Sixty small links a year are needed to keep the jaws of a robot gripper parallel, two in each gripper. Each joins a fixed M3 pin to an M3 pin in a jaw, 34 mm apart, the same length as the driven crank beside it, and carries up to 15 N along its length while it swings through 66 degrees. The jaw's slot is 4.6 mm high; a gear 24 mm across turns 16 mm from the fixed pin, and the crank, about 6 mm wide with an eye 7.2 mm across at its jaw end, closes to 7 mm from the link, centre to centre. It runs dry, with some dust.

Any play at the pins is magnified at the jaw tips, so the holes matter most. They are drilled to 3.1 mm after printing, a close running fit on M3 screws, exactly 34 mm apart like the crank.

The neighbours leave little width. The gear's edge passes 4 mm from the fixed pin, so the eyes are 7.2 mm across, with 0.4 mm to spare. Between them the bar narrows to 5 mm, which lets the crank close in beside it.

A thickness of 4 mm leaves 0.3 mm above and below in the jaw's slot. Beside a hole that makes 16 mm² of section, and 15 N gives under 1 MPa, so PLA without bushes is enough.

The link is the same from both sides and both ends, so it can't be fitted wrongly. It prints flat, with the strands along the pull.

CAD program (FreeCAD, mm):

```python
"""Guide link."""

import FreeCAD as App
import Part
from FreeCAD import Vector

LINK_Z = (-13.5, -9.5)
LINK_L = 34
LINK_W = 5
LINK_EYE = 7.2
LINK_HOLE = 3.1

height = LINK_Z[1] - LINK_Z[0]
link = Part.makeBox(LINK_L, LINK_W, height, Vector(0, -LINK_W / 2, 0))
eyes = [Part.makeCylinder(LINK_EYE / 2, height, Vector(x, 0, 0)) for x in (0, LINK_L)]
holes = [Part.makeCylinder(LINK_HOLE / 2, height, Vector(x, 0, 0)) for x in (0, LINK_L)]
link = link.multiFuse(eyes).removeSplitter()
link = link.cut(holes)

result = link
Part.show(result)
```
